- Grip for the sprung pin that latches a drone's battery tray; pulled with finger and thumb, sometimes in gloves.
- Datum: the pin's axis, from the pin's shoulder outward.
- Pin: 4 mm steel with a square shoulder, then an M3 end that reaches 7 mm beyond it.
- Housing: a round boss, about 11.5 mm across at its end, which lies 3.7 mm outward of the shoulder. A recess 8.5 mm across runs in from there to just behind the shoulder.
- Motion: 5 mm outward, then back by the spring; it may turn freely.
- Spring: up to 10 N.
- Rain, grit, knocks; 4,000 a year.

A 10 N pull is light, but the M3 thread is screwed up tight and takes every knock, so the knob is metal: aluminium, turned from bar in one piece with its thread.

The grip is 16 mm across and 8 mm long, wider than the boss, so fingertips can get behind it. Both edges have a 1 mm chamfer.

A hub, 8 mm across and 4 mm long, reaches into the recess with 0.25 mm of play all round. It covers the opening when the latch is home, and leaves 0.3 mm between grip and boss, so the knob never stops the pin short.

The thread is 8 mm deep for a 7 mm pin end. The pin's shoulder therefore seats on the hub before the thread runs out, and the knob can be tightened against it.

CAD program (build123d, mm):

```python
"""Knob."""

from build123d import *

KNOB_D = 16
KNOB_L = 8
KNOB_EDGE = 1
HUB_D = 8
HUB_L = 4
KNOB_TAP = 8
ALIGN_UP = (Align.CENTER, Align.CENTER, Align.MIN)


def bore(d, depth):
    """A straight hole from the current locations along their +Z."""
    Cylinder(d / 2, depth, align=ALIGN_UP, mode=Mode.SUBTRACT)


with BuildPart() as part:
    with Locations((0, 0, HUB_L)):
        Cylinder(KNOB_D / 2, KNOB_L, align=ALIGN_UP)
    chamfer(part.edges().filter_by(GeomType.CIRCLE), KNOB_EDGE)
    Cylinder(HUB_D / 2, HUB_L, align=ALIGN_UP)
    bore(3, KNOB_TAP)  # M3
    bore(2.5, KNOB_TAP + 1.5)

result = part.part
```
